A coreless motor drives a small drone's rotor through this toothed wheel, at up to 35,000 rpm and 1.3 mN m when the rotor is blocked. Measured from the motor's face, its plain 1.0 mm shaft stands out 4.5 mm; the mating acetal gear has 27 teeth of module 0.3, 20° and shift −0.3, and lies between 2.4 and 4.0 mm, with its axis 5.4 mm away. At assembly the motor rises along its axis through a 3.7 mm hole and into mesh with a gear already in place, and the cover above leaves 5.7 mm. 120,000 a year.

A centre distance of 5.4 mm with 27 teeth of module 0.3 leaves 9 teeth here, for a 3:1 reduction. A shift of +0.3 matches the gear's and thickens the short teeth at the root. The tips measure 3.4 mm across, so the wheel passes the 3.7 mm hole.

At 1.3 mN m the tooth force is 1.3 / 1.35 = 0.96 N, which moulded PA6 carries easily, and nylon runs well against acetal.

The bore is a hexagon 0.91 mm across flats. The flats crush onto the plain shaft over about 2.4 mm while the corners stay clear, so the grip doesn't hang on an exact bore. A closed cap, 0.6 mm thick, stops on the shaft's end and sets the height without a gauge.

Toward the top the teeth taper at 35°, so they find the gear's gaps as the motor rises. They have full form again 0.26 mm above the gear.

The model, in CadQuery:

```python
"""Pinion, along z; the motor's face lies at z = 21.2. Its cap stops on the shaft's end, and its tapered teeth find the mesh as the motor rises."""

import math
import cadquery as cq

MODULE = 0.3
PINION_TEETH = 9
SHIFT = 0.3
DEDENDUM = 1.35
BACKLASH = 0.09  # the mesh runs free with its centres 0.1 off either way
MOTOR_SHAFT = 1.0
MOTOR_SHAFT_OUT = 4.5
MOTOR_TOP = 21.2
PINION_Z = 23.0
PINION_CAP = 0.6
PINION_TOP = MOTOR_TOP + MOTOR_SHAFT_OUT + PINION_CAP
PRESS = 0.09  # interference on the crush flats of the seats


def polar(r, angle):
    return r * math.cos(math.radians(angle)), r * math.sin(math.radians(angle))


def peg(d, root, tip, draft):
    """A boss or core pin along z, d across at its tip and thicker toward its root."""
    length = tip - root
    return cq.Solid.makeCone(d / 2 + length * math.tan(math.radians(draft)), d / 2, length, cq.Vector(0, 0, root))


def crush_seat(d, flats, mouth, floor):
    """A seat for a smooth round of diameter d: its flats are crushed, and its corners take what they shed."""
    corner = (d - PRESS) / 2 / math.cos(math.pi / flats)
    return (
        cq.Workplane("XY", origin=(0, 0, mouth))
        .polyline([polar(corner, 360 * (k + 0.5) / flats) for k in range(flats)])
        .close()
        .extrude(floor - mouth)
        .union(cq.Workplane(obj=cq.Solid.makeCone(d / 2 + 0.1, d / 2 - 0.1, 0.35, cq.Vector(0, 0, mouth))))
    )


def gear_outline(teeth, shift, addendum):
    """Involute teeth, 20 degrees, the first on +x."""
    pitch = MODULE * teeth / 2
    base, tip, root = pitch * math.cos(math.radians(20)), pitch + MODULE * (addendum + shift), pitch - MODULE * (DEDENDUM - shift)
    involute = lambda r: math.tan(a := math.acos(min(base / r, 1))) - a
    thick = MODULE * (math.pi / 2 + 2 * shift * math.tan(math.radians(20))) - BACKLASH / 2
    half = lambda r: math.degrees(thick / (2 * pitch) + involute(pitch) - involute(r))
    radii = [root + (tip - root) * k / 4 for k in range(5)]
    outline = cq.Workplane("XY", origin=(0, 0, PINION_Z)).moveTo(*polar(root, -half(root)))
    for k in range(teeth):
        a, step = 360 * k / teeth, 360 / teeth
        outline = (
            outline.spline([polar(r, a - half(r)) for r in radii[1:]], includeCurrent=True)
            .lineTo(*polar(tip, a + half(tip)))
            .spline([polar(r, a + half(r)) for r in radii[-2::-1]], includeCurrent=True)
            .lineTo(*polar(root, a + step - half(root)))
        )
    return outline.close()


shaft_end = PINION_TOP - PINION_CAP
result = (
    gear_outline(PINION_TEETH, SHIFT, 0.9)
    .extrude(PINION_TOP - PINION_Z)
    .intersect(cq.Workplane(obj=peg(MODULE * (PINION_TEETH - 1.5), PINION_Z - 1, PINION_TOP, 35)))
    .cut(crush_seat(MOTOR_SHAFT, 6, PINION_Z, shaft_end))
)
```
